- Rotor shaft of a 500 W servo motor, 3,000 r/min. Datum: mounting face, positive to the rear.
- Coupling: 14 H7 bore from −30 to −5, with a 5 mm keyway.
- Lip seal for 15 mm, touching near 0.
- Bearing 6202 (15 bore) from 6 to 17, fitted from the front and held both ways.
- Rotor core with end plates from 28 to 89, 18 mm bore, pressed on from the rear. Sheets from 31 to 86 have a tab 2.9 wide that reaches in to 8.25 from the axis.
- Bearing 6201 (12 bore) from 107 to 117.
- Encoder hub: 8 mm bore, stops on the shaft's end at 129.5, held by an axial M3 screw.
- Loads: 4.8 N·m peak; 250 N across at −40; 100 N along.
- 10,000 a year.

Parts arrive from both ends, so the diameters step down both ways from a 21 mm collar between 17 and 28. The collar stops the front bearing and the rotor. A circlip groove at 4.9 to 6 holds the bearing from the front.

C45 is turned, then ground at the seats. Bending is worst in the 14.4 relief under the front bearing's rear edge: 12.3 N·m / 293 mm³ = 42 MPa before notch effects.

The seal track is 14.95, so the bearing passes over it without scratching it, and it is hardened against the lip. Journals are 0.001 to 0.009 over size for a light press.

The core seat is 18.04. A 3 mm groove guides the sheets' tabs and runs out over the neck. The neck is 16.2, so the tabs pass it and it still gives the rear bearing a shoulder. The M3 thread is 7.5 deep.

The part in FreeCAD (millimetres):

```python
"""Shaft."""

import math
import FreeCAD as App
import Part
from FreeCAD import Vector

TAP_DRILL = {3: 2.5, 4: 3.3, 5: 4.2, 12: 10.5, 16: 14.5}
FLANGE_T = 7
FRONT_BEARING = (15, 35, 11)  # 6202
REAR_BEARING = (12, 32, 10)  # 6201
FRONT_BEARING_Z = 6
REAR_BEARING_Z = 107
CIRCLIP_GROOVE_D = 14.3
HOUSING_L = 89
HOUSING_END = FLANGE_T + HOUSING_L
SHEET_T = 0.5
SHEETS = 110
STACK_L = SHEETS * SHEET_T
STACK_Z = 31
STACK_END = STACK_Z + STACK_L
CORE_BORE = 18
CORE_KEY_W, CORE_KEY_R = 3, 8.15  # the shaft's groove for the sheets' tabs: width, floor from the axis
BALANCE_T = 3
SHAFT_FRONT, SHAFT_SHOULDER = -30, -4.5
SHAFT_END_D = 13.99
SEAL_TRACK_D, SEAL_TRACK_END = 14.95, 3.4
SHAFT_NECK_D = 16.2
COLLAR_D = 21
JOURNAL_FIT = 0.005
CORE_FIT = 0.04  # and a straight knurl
ENCODER_SEAT_D = 7.99
ENCODER_SEAT_Z = REAR_BEARING_Z + REAR_BEARING[2] + 1
RELIEF_W, RELIEF_DEPTH = 1.1, 0.3  # grinding reliefs and circlip groove
CENTRE_HOLE_D = 3.6
SHAFT_THREAD_L, SHAFT_DRILL_L = 7.5, 9.5  # M3, for the disc hub
KEY_W, KEY_L, KEYWAY_DEPTH = 5, 20, 3
KEY_Z = -18
BRACKET_T = 25
REAR_FACE = HOUSING_END + BRACKET_T
DISC_HUB_STOP = 8.5
SHAFT_REAR = REAR_FACE + DISC_HUB_STOP


def lean(height, angle):
    return height * math.tan(math.radians(angle))


def section(points):
    """A closed outline in the XZ plane."""
    corners = [Vector(x, 0, z) for x, z in points]
    return Part.Face(Part.makePolygon(corners + corners[:1]))


def turned(points):
    return section(points).revolve(Vector(0, 0, 0), Vector(0, 0, 1), 360)


def slot(width, start, end, floor, depth):
    """A round-ended slot along z, from its floor out towards -y; start and end are the centres of its ends."""
    r, y = width / 2, -floor
    sides = [
        Part.LineSegment(Vector(r, y, start), Vector(r, y, end)),
        Part.Arc(Vector(r, y, end), Vector(0, y, end + r), Vector(-r, y, end)),
        Part.LineSegment(Vector(-r, y, end), Vector(-r, y, start)),
        Part.Arc(Vector(-r, y, start), Vector(0, y, start - r), Vector(r, y, start)),
    ]
    return Part.Face(Part.Wire([s.toShape() for s in sides])).extrude(Vector(0, -depth, 0))


def blind_thread(size, thread_l, drill_l):
    """A tapped hole that runs down from z = 0 and ends in the drill's point."""
    core = TAP_DRILL[size] / 2
    return turned([(0, 0), (size / 2, 0), (size / 2, -thread_l), (core, -thread_l), (core, -drill_l), (0, -drill_l - lean(core, 31))])


FRONT_JOURNAL_D, REAR_JOURNAL_D = FRONT_BEARING[0] + JOURNAL_FIT, REAR_BEARING[0] + JOURNAL_FIT
COLLAR_Z = (FRONT_BEARING_Z + FRONT_BEARING[2], STACK_Z - BALANCE_T)
CORE_END = STACK_END + BALANCE_T + 1
CORE_SEAT, NECK_SEAT = (CORE_BORE + CORE_FIT, CORE_END, COLLAR_Z[1]), (SHAFT_NECK_D, REAR_BEARING_Z, CORE_END)
FRONT_SEATS = [(SHAFT_END_D, SHAFT_FRONT, SHAFT_SHOULDER), (SEAL_TRACK_D, SHAFT_SHOULDER, SEAL_TRACK_END), (FRONT_JOURNAL_D, SEAL_TRACK_END, COLLAR_Z[0])]
REAR_SEATS = [(ENCODER_SEAT_D, SHAFT_REAR, ENCODER_SEAT_Z), (REAR_JOURNAL_D, ENCODER_SEAT_Z, REAR_BEARING_Z), NECK_SEAT, CORE_SEAT]
SEAT_CHAMFER = 0.3
CORE_KEY_Z = (STACK_Z, CORE_END + CORE_KEY_W)  # the centres of its round ends; it runs out over the neck


def seat_points(seats):
    points = []
    for d, start, end in seats:
        way, r = math.copysign(1, end - start), d / 2
        points += [(r - SEAT_CHAMFER, start), (r, start + way * SEAT_CHAMFER), (r, end - way * RELIEF_W),
                   (r - RELIEF_DEPTH, end - way * RELIEF_W), (r - RELIEF_DEPTH, end)]
    return points + [(COLLAR_D / 2 - SEAT_CHAMFER, end), (COLLAR_D / 2, end + way * SEAT_CHAMFER)]


centre_depth, tapped = CENTRE_HOLE_D / 2 / math.tan(math.radians(30)), blind_thread(3, SHAFT_THREAD_L, SHAFT_DRILL_L)
shaft = turned([(0, SHAFT_FRONT + centre_depth), (CENTRE_HOLE_D / 2, SHAFT_FRONT), *seat_points(FRONT_SEATS),
                *seat_points(REAR_SEATS)[::-1], (CENTRE_HOLE_D / 2, SHAFT_REAR), (0, SHAFT_REAR - centre_depth)])

# circlip groove
groove_base = Vector(0, 0, FRONT_BEARING_Z - RELIEF_W)
circlip_groove = Part.makeCylinder(COLLAR_D / 2, RELIEF_W, groove_base).cut(
    Part.makeCylinder(CIRCLIP_GROOVE_D / 2, RELIEF_W, groove_base))
shaft = shaft.cut(circlip_groove)

key_reach = (KEY_L - KEY_W) / 2
shaft = shaft.cut(slot(KEY_W, KEY_Z - key_reach, KEY_Z + key_reach, SHAFT_END_D / 2 - KEYWAY_DEPTH, KEY_W))

# groove for the rotor packs' tabs
shaft = shaft.cut(slot(CORE_KEY_W, CORE_KEY_Z[0], CORE_KEY_Z[1], CORE_KEY_R, CORE_KEY_W))

shaft = shaft.cut(tapped.translated(Vector(0, 0, SHAFT_REAR)))

result = shaft.removeSplitter()
Part.show(result)
```
